The arm links the hip rest and the shank holder of a tilting ham stand. Datum: the pivot axis, with the arm's middle run level and x toward the shank.

- A pivot boss is welded underneath. Its flat is 8.5 mm above the axis and reaches 17 mm to either side.
- Hip rest, 26 mm long, welded on top: seat centre at x = -224, z = 72, rising outward at 26.5°.
- Shank yoke, a 25 mm wide strap, welded on top: seat centre at x = 233, z = 2, falling outward at 30°.
- A 9 mm screw sweeps past the arm's end, its axis 24 mm beyond the middle of the yoke's seat.
- The arm runs midway between two plates 35 mm apart and shifts 2.1 mm aside when unlocked.
- A hand leans with 150 N at the shank grip, 288 mm from the pivot, or at the hip rest, 235 mm from it.
- Fat and salt; bright finish; 3,000 a year.

Three seats at three angles suit one flat bar with two bends. The plates allow a width of 30.8 mm, so I take 30 mm.

Thickness follows from the leaning hand. At the edge of the boss, 150 N acts on about 270 mm, or 40 N·m. At 6 mm thick, with the edges rounded by 1 mm, the section modulus is 178 mm³ and the stress 228 MPa. S235 would be at its yield; S355 leaves a factor of 1.5. At 5 mm the stress would pass 320 MPa.

The bar is cropped and bent to an inner radius of 9 mm, one and a half thicknesses. It is polished and chromed once boss, hip rest and yoke are welded on, since welding would burn the plating.

The shank end stops 13 mm beyond the middle of the yoke's seat. That holds the whole strap and leaves 6.5 mm to the passing screw.

CAD program (FreeCAD, mm):

```python
"""Arm. Origin on the pivot, X along the level middle run, toward the shank. The polishing belt takes the burr off the cropped ends."""

from math import cos, radians, sin, tan
import FreeCAD as App
import Part
from FreeCAD import Vector

ARM_W, ARM_T, ARM_EDGE, ARM_R = 30, 6, 1, 12
LOW_RUN, RUN_BELOW, RUN_ABOVE, TAB = 142, 110, 210, 38
LOW_BEND = 26.5
TAB_BEND = 30
BOSS_FLAT = 8.5


def step(point, length, angle):
    return point + Vector(length * cos(radians(angle)), 0, length * sin(radians(angle)))


ARM_Z = BOSS_FLAT + ARM_T / 2
low_corner = Vector(-RUN_BELOW, 0, ARM_Z)
tab_corner = Vector(RUN_ABOVE, 0, ARM_Z)
start = step(low_corner, LOW_RUN, 180 - LOW_BEND)
end = step(tab_corner, TAB, -TAB_BEND)

# distance from each corner to where its bend begins and ends
low_setback = ARM_R * tan(radians(LOW_BEND / 2))
tab_setback = ARM_R * tan(radians(TAB_BEND / 2))

low_in = step(low_corner, low_setback, 180 - LOW_BEND)
low_out = step(low_corner, low_setback, 0)
low_mid = step(low_out + Vector(0, 0, ARM_R), ARM_R, -90 - LOW_BEND / 2)
tab_in = step(tab_corner, tab_setback, 180)
tab_out = step(tab_corner, tab_setback, -TAB_BEND)
tab_mid = step(tab_in - Vector(0, 0, ARM_R), ARM_R, 90 - TAB_BEND / 2)

path = Part.Wire([
    Part.LineSegment(start, low_in).toShape(),
    Part.Arc(low_in, low_mid, low_out).toShape(),
    Part.LineSegment(low_out, tab_in).toShape(),
    Part.Arc(tab_in, tab_mid, tab_out).toShape(),
    Part.LineSegment(tab_out, end).toShape(),
])

# rectangle inset by the edge radius, then grown back with round corners
y = ARM_W / 2 - ARM_EDGE
z = ARM_T / 2 - ARM_EDGE
core = Part.Face(Part.makePolygon([
    Vector(0, -y, -z), Vector(0, y, -z), Vector(0, y, z), Vector(0, -y, z), Vector(0, -y, -z),
]))
section = core.makeOffset2D(ARM_EDGE).Wires[0]
section.Placement = App.Placement(start, App.Rotation(Vector(0, 1, 0), LOW_BEND)).multiply(section.Placement)

result = path.makePipeShell([section], True, False).removeSplitter()
Part.show(result)
```
